- Carries the free-running front pulley of a rubber track on a fixed axle.
- Datum: the axle's axis and the belt's middle plane.
- Pulley: two dished discs, back to back on the middle plane. Each has a 2 mm web with a 34 mm centre hole, four 4.5 mm holes at 45 degrees and one 3 mm locating hole at 0 degrees, all on a 21.5 mm radius.
- Bearings: two sealed 6001 (12 x 28 x 8), whose outer faces stand 15.5 mm each side of the middle plane. The axle stands still.
- Room: 37 mm between hull and side plate, centred on the belt; 109 mm diameter inside the discs.
- Load: about 200 N radial from the belt, always from one side, with knocks.
- Dusty; 200 a year.

The outer rings turn with the pulley while the belt pulls from one side, so a loose ring would creep in its seat. Both seats are therefore 27.99 mm, a light press to M7. Each is 8 mm deep, flush with the hub's ends, and stops at a 24 mm bore that touches the outer ring alone.

I turn the hub from 6061-T6 bar, 31 mm long, in two chuckings with a bearing seat in each. A 33.96 mm pilot centres both discs. They lie against one face of a flange 52 mm across and 6 thick, placed 2 mm off the middle plane so that the pair of webs is centred on the belt. Four M4 threads go right through the flange, with a pressed 3 mm dowel between two of them to line up the teeth of both discs. The holes are drilled in a jig. Under the bearings 3 mm of wall remains.

The model, in FreeCAD:

```python
"""Idler hub."""

import math
import FreeCAD as App
import Part
from FreeCAD import Vector

LEAD_IN = 0.5  # chamfer of bores and shaft ends
RUN = 0.04  # running clearance, taken off the shaft
PRESS = 0.03  # seats of dowels are so much under size
BEARING_D = 28
BEARING_W = 8
BEARING_SEAT = BEARING_D - 0.01  # M7
DOWEL_D = 3
PULLEY_WEB = 2
HUB_PILOT_D = 34
HUB_FLANGE_D = 52
HUB_FLANGE_T = 6
HUB_BOLT_R = 21.5
HUB_BOLTS = [(HUB_BOLT_R * math.cos(a), HUB_BOLT_R * math.sin(a)) for a in (math.radians(45 + 90 * k) for k in range(4))]
IDLER_HUB_L, IDLER_HUB_BORE = 31, 24


def polar(start, length, angle):
    return start[0] + length * math.cos(math.radians(angle)), start[1] + length * math.sin(math.radians(angle))


def heading(a, b):
    return math.degrees(math.atan2(b[1] - a[1], b[0] - a[0]))


def stepped(outside, inside=(), start=0, edge=LEAD_IN):
    """Half section of a turned piece from its steps (diameter, length), outside and inside, with each outer corner chamfered."""
    def run(steps):
        points, z = [], start
        for d, length in steps:
            points += [(d / 2, z), (d / 2, z + length)]
            z += length
        return points
    ring = run(outside) + run(inside or [(0, sum(length for _, length in outside))])[::-1]
    points = []
    for a, b, c in zip(ring[-1:] + ring, ring, ring[1:] + ring[:1]):
        size = min(edge, 0.4 * math.dist(a, b), 0.4 * math.dist(b, c))
        outer = b[0] > 0 and math.sin(math.radians(heading(b, c) - heading(a, b))) > 0.5
        points += [polar(b, size, heading(b, a)), polar(b, size, heading(b, c))] if outer else [b]
    return Part.Face(Part.makePolygon([Vector(x, 0, z) for x, z in points + points[:1]]))


half = IDLER_HUB_L / 2
profile = stepped([(HUB_PILOT_D - RUN, half + PULLEY_WEB), (HUB_FLANGE_D, HUB_FLANGE_T), (HUB_PILOT_D, half - PULLEY_WEB - HUB_FLANGE_T)],
                  [(BEARING_SEAT, BEARING_W), (IDLER_HUB_BORE, IDLER_HUB_L - 2 * BEARING_W), (BEARING_SEAT, BEARING_W)], -half)
hub = profile.revolve(Vector(0, 0, 0), Vector(0, 0, 1), 360)

holes = [Part.makeCylinder(4 / 2, IDLER_HUB_L, Vector(x, y, -half)) for x, y in HUB_BOLTS]
holes.append(Part.makeCylinder((DOWEL_D - PRESS) / 2, IDLER_HUB_L, Vector(HUB_BOLT_R, 0, -half)))
hub = hub.cut(holes)

result = hub
Part.show(result)
```
